Three windows look out through a 1.5 mm panel of a rover's laser spectrometer. This part goes on the panel's outside, frames all three and guards their glass, which sits behind the panel. Seen from inside the box, with the 60 mm telescope opening's centre as datum, the laser's 26 mm opening is at (74, −22) and the range finder's 26 mm opening at (66, 26).

The panel has 3.4 mm holes at (−40, 0), (28, −28) and (28, 28). Its own screw heads, 5.7 mm across, stand at (−26, −46), (31, −46) and (88, −46). The laser's and the range finder's beams leave at up to 7° toward the telescope's axis. No beam may be clipped or reflected. It meets dust and knocks but no steady load; two a year.

One piece covers three openings, so they can't drift apart and one set of screws does. It is 4 mm 6061-T6, cut by laser and painted black against stray reflections.

The outline is three discs in a chain, the range finder's in the middle, with radii of 48, 28 and 24 mm. The laser's disc is the smallest because a panel screw head passes less than 1 mm from its edge. Each opening is 4 mm wider than the panel's, 2 mm all round, and a beam at 7° shifts only 0.5 mm across the bezel, so the bezel never clips a beam.

The M3 threads go through the bezel and the screws, M3 × 5, come from inside the box. No heads show, and nobody can loosen it from outside. At 4 mm it holds seven turns of each screw and sets the glass 5.5 mm back.

All three screws sit in the large ring, so the two small rings are only held by their necks. With no steady load on them, and the panel behind them when something knocks them, I accept that.

The part in build123d (millimetres):

```python
"""Aperture bezel, seen from inside the box.

The telescope opening's centre is at (-88, -86), and the face at z = 4 lies on the panel.
"""

from typing import NamedTuple
from build123d import *

LEAD_IN = 0.5
TELESCOPE_AT, LASER_AT, RANGER_AT = (-88, -86), (-14, -108), (-22, -60)  # x and y of the three apertures
WINDOWS = [(TELESCOPE_AT, 60, 48), (LASER_AT, 26, 24), (RANGER_AT, 26, 28)]  # middle, clear diameter, radius of the bezel
BEZEL_T = 4
BEZEL_SCREWS = [(-128, -86), (-60, -114), (-60, -58)]
UP, DOWN = (0, 0, 1), (0, 0, -1)
HEAD = (Align.CENTER, Align.CENTER, Align.MAX)
PITCH = {2.5: 0.45, 3: 0.5, 4: 0.7, 5: 0.8, 6: 1, 8: 1.25, 16: 1.5}


class Holes(NamedTuple):
    """A pattern of like holes. d is the finished size, a thread's major diameter."""
    points: list
    along: tuple
    d: float
    depth: float
    kind: str = "drill"  # drill, tap, ream, or flat for a flat floor
    blind: bool = False
    countersink: float = 0
    counterbore: tuple = ()


def tapped(m, points, along, depth, blind=False):
    return Holes(points, along, m, depth, "tap", blind)


def pilot_hole(holes):
    """Diameter and depth of what is drilled before tapping or reaming."""
    if holes.kind == "tap":
        return round(holes.d - PITCH[holes.d], 1), holes.depth + 2 * PITCH[holes.d] * holes.blind
    if holes.kind == "ream":
        return round(holes.d - 0.2, 1), holes.depth + holes.blind
    return holes.d, holes.depth


def drill(table):
    for holes in table:
        with Locations(*[Plane(p, z_dir=-Vector(holes.along)) for p in holes.points]):
            Cylinder(holes.d / 2, holes.depth, align=HEAD, mode=Mode.SUBTRACT)
            if holes.blind and holes.kind in ("tap", "ream"):
                d, depth = pilot_hole(holes)
                Cylinder(d / 2, depth, align=HEAD, mode=Mode.SUBTRACT)
            if holes.countersink:
                Cone(0, holes.countersink / 2, holes.countersink / 2, align=HEAD, mode=Mode.SUBTRACT)
            if holes.counterbore:
                Cylinder(holes.counterbore[0] / 2, holes.counterbore[1], align=HEAD, mode=Mode.SUBTRACT)


def lead_in(d, at, way=UP, size=LEAD_IN):
    """The chamfer at the mouth of a bore that opens that way."""
    with Locations(Plane(at, z_dir=way)):
        Cone(d / 2 - 2 * size, d / 2 + size, 3 * size, align=HEAD, mode=Mode.SUBTRACT)


def level(points, z, shift=(0, 0)):
    return [(x + shift[0], y + shift[1], z) for x, y in points]


def rise(sketch, low, high, mode=Mode.ADD):
    extrude(Plane.XY.offset(low) * sketch, high - low, dir=UP, mode=mode)


def pierce(d, points):
    with Locations(*points):
        Circle(d / 2, mode=Mode.SUBTRACT)


BEZEL_HOLES = [tapped(3, level(BEZEL_SCREWS, BEZEL_T), DOWN, BEZEL_T)]


def bezel_outline():
    with BuildSketch() as bezel:
        for at, _, r in WINDOWS:
            with Locations(at):
                Circle(r)
        add(make_face(bezel.faces()[0].outer_wire(), mode=Mode.PRIVATE))
        for at, d, _ in WINDOWS:
            pierce(d + 4, [at])
    return bezel.sketch


outline = bezel_outline()
thickness = BEZEL_T
holes = BEZEL_HOLES
seat = None

with BuildPart() as part:
    rise(outline, 0, thickness)
    drill(holes)
    if seat:
        lead_in(seat[0], (*seat[1], thickness))

result = part.part
```
